To set the play between pinion and rack, fitters push the bearings or drive plates along with an M10 jack screw. Your block holds that screw. Datum: middle of the block's mounting face.

The pushed piece lies on the same surface as your block. It is 18 or 20 mm thick, and its edge stands 19 to 28 mm from the datum. The surface has two M8 threads, 24 mm either side, in line across the push. In two places two blocks stand side by side at 78 mm centres on a plate 150 mm wide.

The worst push back is 4.0 kN, from the lift pinion at peak torque. The setting must hold once made. 240 a year, indoors.

A single block has to suit pushed pieces of two thicknesses, so the jack screw's height comes first. At 11 mm above the mounting face it meets both the 18 and the 20 mm piece near mid-thickness.

The rest is sawn 25 mm square S235 bar, 70 mm long, which leaves 8 mm between two blocks at 78 mm centres. Two 9 mm holes at ±24 mm take M8 screws down into the surface. The M10 thread runs across the full 25 mm, 2.5 diameters, and the back face gives a lock nut a flat seat.

Keeping the screw low also limits tipping: 4.0 kN x 11 mm over half the block's width, 12.5 mm, pulls 3.5 kN on the two M8 together. The block is blackened, because paint under it would creep and lose the setting.

The part in build123d (millimetres):

```python
"""Jack block."""

from build123d import *

CLEAR = {4: 4.5, 6: 6.6, 8: 9, 10: 11, 12: 13.5, 16: 18, 20: 22}
JACK_L = 70
JACK_W = 25
JACK_Z = 11
JACK_SCREWS = (-24, 24)
X, Y, Z = Vector(1, 0, 0), Vector(0, 1, 0), Vector(0, 0, 1)
ON = (Align.CENTER, Align.CENTER, Align.MIN)


def at(x, y, z, up=Z, along=None):
    """A place whose own z points up and whose own x points along."""
    return Plane((x, y, z), x_dir=along or (Y if abs(up.X) > 0.5 else X), z_dir=up).location


def holes(points, d):
    """Through holes along z."""
    with Locations(*points):
        Hole(d / 2)


with BuildPart() as block:
    Box(JACK_L, JACK_W, JACK_W, align=ON)
    holes([(x, 0) for x in JACK_SCREWS], CLEAR[8])
    with Locations(at(0, 0, JACK_Z, Y)):
        Hole(5)

result = block.part
```
